This piece joins a tank's cradle to a threaded post, and the user sets the tank's height with it.

- Datum: its underside, on the post's axis.
- Post: M18x1.5, reaching 19 mm up into the piece at the normal setting. The piece can be set from 1 mm lower to 3 mm higher than that.
- Lock nut below: 41 mm across flats. The piece must be held by hand against turning while the nut is tightened.
- Cradle: flat underside at 23 mm, 68 mm across. It is fastened by three M5 screws at radius 26 mm, at 60°, 180° and 300°, which enter 9 mm.
- The machine is toward 180°: a cup's wall is 77 mm from the axis, and a fixed arm lies about 5 mm below the datum.
- Load: 70 N of milk, plus tank and cradle.
- 1,500 a year, in a wet dairy.

It needs a tall thread, a broad top and something to hold, which one grey iron sand casting gives. The casting has 2 mm of stock on both flat faces, and it is painted.

The M18x1.5 thread runs through the full 23 mm. The lower part is a boss about 42 mm across, matching the nut that locks against it. Above 10 mm it widens to 64 mm, which supports the cradle and leaves 13 mm of iron for the M5 threads at radius 26 mm. The screws need 9 mm.

For the hand there is a tail toward 180°, 20 mm wide and reaching 52 mm from the axis. It gives a lever against the nut's torque and stops 25 mm short of the cup. Its underside is level with the boss, so it clears the arm at every height setting. The sides have 1.5° of draft.

The part in FreeCAD (millimetres):

```python
"""Cradle seat."""

import math
import FreeCAD as App
import Part
from FreeCAD import Vector

STOCK = 2  # on cast faces that are machined
TAP_DRILL = {4: 3.3, 5: 4.2, 6: 5, 8: 6.8, 10: 8.5}
SEAT_BOTTOM = 320
CRADLE_Z = 343


def turned(points):
    """A solid turned about Z from its (radius, height) points."""
    outline = Part.makePolygon([Vector(r, 0, z) for r, z in points + points[:1]])
    return Part.Face(outline).revolve(Vector(0, 0, 0), Vector(0, 0, 1), 360)


def tapped(size, depth, drilled):
    """A tapped hole's cutter, down from the origin, with a drill's point."""
    r, drill_r = size / 2, TAP_DRILL[size] / 2
    tip = drilled + drill_r / math.tan(math.radians(70))
    return turned([(0, 0), (r, 0), (r, -depth), (drill_r, -depth), (drill_r, -drilled), (0, -tip)])


def polar(r, angle):
    return r * math.cos(math.radians(angle)), r * math.sin(math.radians(angle))


SEAT_H, SEAT_TAIL = CRADLE_Z - SEAT_BOTTOM, (52, 20)  # the tail lies over the fixed arm; it is held while the nut is locked
CRADLE_SCREWS = [polar(26, a) for a in (60, 180, 300)]


def fillet_circle(shape, circle_r, fillet_r):
    edges = [
        e for e in shape.Edges
        if isinstance(e.Curve, Part.Circle) and abs(e.Curve.Radius - circle_r) < 0.01
    ]
    return shape.makeFillet(fillet_r, edges)


def tail_section(z, inset):
    """The tail's outline at a height, with rounded corners."""
    length, width = SEAT_TAIL
    corner = 3
    centres = [
        (-corner, width / 2 - corner),
        (corner - length, width / 2 - corner),
        (corner - length, corner - width / 2),
        (-corner, corner - width / 2),
    ]
    arcs = []
    for i, (x, y) in enumerate(centres):
        circle = Part.Circle(Vector(x, y, z), Vector(0, 0, 1), corner - inset)
        arcs.append(Part.ArcOfCircle(circle, i * math.pi / 2, (i + 1) * math.pi / 2))
    edges = []
    for i, arc in enumerate(arcs):
        following = arcs[(i + 1) % 4]
        edges.append(arc.toShape())
        edges.append(Part.LineSegment(arc.EndPoint, following.StartPoint).toShape())
    return Part.Wire(edges)


def seat_casting():
    top = SEAT_H + STOCK
    seat = turned([(0, -STOCK), (20.8, -STOCK), (21.1, 10), (31.8, 10), (32.2, top), (0, top)])
    seat = fillet_circle(seat, 21.1, 1.5)
    seat = fillet_circle(seat, 31.8, 1)
    # the tail narrows downwards
    inset = (top + STOCK) * math.tan(math.radians(1.5))
    tail = Part.makeLoft([tail_section(-STOCK, inset), tail_section(top, 0)], True, True)
    return seat.fuse(tail)


# machined to height at both ends
seat = seat_casting().common(Part.makeBox(150, 150, SEAT_H, Vector(-75, -75, 0)))
seat = seat.cut(Part.makeCylinder(9, SEAT_H))
for x, y in CRADLE_SCREWS:
    seat = seat.cut(tapped(5, 15, 17).translated(Vector(x, y, SEAT_H)))

result = seat.removeSplitter()
Part.show(result)
```
